Two ball bearings, 10 × 26 × 8, carry a small shaft that runs at up to 5,900 rpm. They sit in one 26 mm bore, the first against a shoulder. Their facing sides have to be 20 mm apart. A cap presses on the second bearing's outer ring with about 10 kN, and that force has to reach the first one's outer ring. A separate sleeve, 14 across and 20 long, already keeps the inner rings apart and turns with the shaft. Design what goes between the outer rings. It is pushed in by hand, with grease about. One per robot, 1,200 robots a year.

A plain steel sleeve carries the force from ring to ring. It is 20 long, the same as the sleeve on the shaft, so that clamping doesn't push the inner and outer rings out of line with each other. The bearings have only a few hundredths of end play, and an ordinary turning tolerance of 0.1 would use it up and put the clamping force on the balls. So the ends of both sleeves are ground in one setting, to the same length within 0.01.

The outside is 25.8, 0.2 under the bore, so it slides in by hand. The bore is 22, which leaves 4 mm all round the turning sleeve. That makes the wall 1.9.

All edges are broken by 0.2, so no burr holds a ring off its face. The narrowed end still has 113 mm² of contact, and 10 kN gives 89 MPa, which C45 carries easily. The sleeve is turned from tube, which saves boring out most of a solid bar, and it needs no coating in the grease.

The part in FreeCAD (millimetres):

```python
"""Outer spacer."""

import FreeCAD as App
import Part
from FreeCAD import Vector

SHAFT_BEARING, SHAFT_BEARINGS_AT = (10, 26, 8), (36, 64)
SPACER_L = SHAFT_BEARINGS_AT[1] - SHAFT_BEARINGS_AT[0] - SHAFT_BEARING[2]


def turned(profile):
    """A profile (radius, height) revolved about the z axis."""
    points = [Vector(r, 0, z) for r, z in profile]
    face = Part.Face(Part.makePolygon(points + points[:1]))
    return face.revolve(Vector(0, 0, 0), Vector(0, 0, 1), 360)


def sleeve(bore, d, start, end, edge=0.3):
    """The profile of a ring with its edges broken."""
    r, big = bore / 2, d / 2
    return [(r + edge, start), (big - edge, start), (big, start + edge), (big, end - edge), (big - edge, end), (r + edge, end), (r, end - edge), (r, start + edge)]


OUTER_SPACER_PROFILE = sleeve(22, SHAFT_BEARING[1] - 0.2, 0, SPACER_L, 0.2)

result = turned(OUTER_SPACER_PROFILE)
Part.show(result)
```
